We need a shaft that joins a small gearbox to a sweeping brush, 100,000 a year.

Take z = 0 at the outer face of the inner bush, with z toward the brush.
- Two sintered bushes, bore 4: z = -4 to 0 and z = 10.4 to 14.4. The inner one stands on a closed floor.
- An acetal output gear, 5 wide with a bore of 3.89, must sit at z = 5.2 to 10.2 and never creep toward the inner bush.
- The brush hub starts at z = 17.3. It has a hexagonal seat, 3.26 across flats and 4.7 deep, and behind it a floor 1.5 thick through which an M2 x 4 screw holds the hub. Owners change the brush, so the thread is used again.

The motor can stall at 0.06 N m here. A caught cord pulls sideways with up to 10 N at z = 23. Floors may be damp, and hair gets everywhere.

A stepped steel pin, 25.4 long, is quick to form from wire by cold heading, and at this volume that wastes less steel than turning. C10C flows well in the dies; nickel plating keeps damp off.

The journals are 3.95, for 0.05 of play in the bushes. A collar 4.8 across fills z = 0.2 to 5.2. The gear is pressed 0.06 tight against its end, so it cannot creep inward, and the collar's other end locates the shaft at the inner bush.

A smooth seat for the gear would not be enough for the stall torque. With tolerances the press may fall to 0.03, and acetal that has crept then keeps about 3 MPa on the shaft: at a friction of 0.15 this holds 0.15 × 3 × 5 × π × 3.95² / 2 = 55 N mm, short of 60. So the seat has a straight knurl of 24 ridges, rolled up to 4.05 across from z = 6 to 9.5, where it stays inside the gear and clear of the outer bush. The ridges stand 0.05 out of the shaft and bite that deep into the gear, even with the press at 0.03. The stall torque loads the acetal beside them with 60 / (2 × 24 × 0.05 × 3.5) = 7.1 MPa, which it bears easily.

The cord bends the shaft most at the outer bush: 10 × 10.6 = 106 N mm over a section of 6.05 mm³, or 18 MPa.

The end is a hexagon 3.2 across flats and 4.7 long, which slips into the hub and carries the stall torque without a tight fit. An M2 thread, 3.4 deep, takes the 2.5 of screw that passes the hub's floor. Steel threads survive repeated brush changes.

The part in CadQuery (millimetres):

```python
"""Brush axle. z runs toward the brush, but from 5.6 before the brief's datum: the inner bush's outer face is at z = 5.6 here."""

import math
import cadquery as cq

THIN = 1.6  # inner walls
LEAD = 0.3  # lead-in of holes, seats and shaft ends
STEP = 3.6
END_PLAY = 0.2
BUSH_L = 4
AXLE_D, AXLE_FROM, AXLE_HEX, AXLE_COLLAR_D = 3.95, 2.2, 3.2, 4.8
AXLE_TAP = (2, 3.4)
AXLE_DRILL = (1.6, 4.2)
KNURL_D, KNURL_Z, KNURL_RIDGES = 4.05, (0.8, 4.3), 24  # it keeps the gear from slipping; heights are from the collar's end
OUTPUT_W = 5
COVER_T = 1.8
BRUSH_STAGES, BRUSH_SEAT = 3, 18.5
STAR_TOP = 13.4
BRUSH_HEX_L = 4.7


def tan(angle):
    return math.tan(math.radians(angle))


def depth(stages):
    """From the motor's face to the rim of a gear case."""
    return stages * STEP + OUTPUT_W + END_PLAY


BRUSH_MOTOR_Z = BRUSH_SEAT + COVER_T + depth(BRUSH_STAGES)
BRUSH_SHOULDER = BRUSH_MOTOR_Z - STAR_TOP


def turned(profile):
    """A body of revolution through (radius, height) points."""
    return cq.Workplane("XZ").polyline(profile).close().revolve(360, (0, 0), (0, 1))


def axle_profile(stages, shoulder):
    r, collar, seat = AXLE_D / 2, THIN + BUSH_L + END_PLAY, stages * STEP
    return [(0, AXLE_FROM), (r - LEAD, AXLE_FROM), (r, AXLE_FROM + LEAD), (r, collar), (AXLE_COLLAR_D / 2, collar), (AXLE_COLLAR_D / 2, seat),
            (r, seat), (r, shoulder), (0, shoulder)]


def axle(stages, shoulder, hex_l):
    """Round in its bushes, with a long collar from the inner one to the output gear, which is pressed home on it over a knurl; a tapped hexagon at its end."""
    (tap, tapped), (drill, drilled), end = AXLE_TAP, AXLE_DRILL, shoulder + hex_l
    corner = AXLE_HEX / 2 / math.cos(math.radians(30))
    ridges = (
        cq.Workplane("XY", origin=(0, 0, stages * STEP + KNURL_Z[0]))
        .polarArray(KNURL_D / 2 - 0.1, 0, 360, KNURL_RIDGES)
        .polygon(4, 0.2)  # one corner stands out of the shaft
        .extrude(KNURL_Z[1] - KNURL_Z[0])
    )
    lead = turned([(0, shoulder), (corner - LEAD + hex_l, shoulder), (corner - LEAD, end), (0, end)])
    hexagon = (
        cq.Workplane("XY", origin=(0, 0, shoulder))
        .polygon(6, 2 * corner)
        .extrude(hex_l)
        .intersect(lead)
    )
    hole = turned([(0, end), (tap / 2, end), (tap / 2, end - tapped), (drill / 2, end - tapped), (drill / 2, end - drilled), (0, end - drilled - drill / 2 * tan(31))])
    return turned(axle_profile(stages, shoulder)).union(ridges).union(hexagon).cut(hole)


result = axle(BRUSH_STAGES, BRUSH_SHOULDER, BRUSH_HEX_L)
```
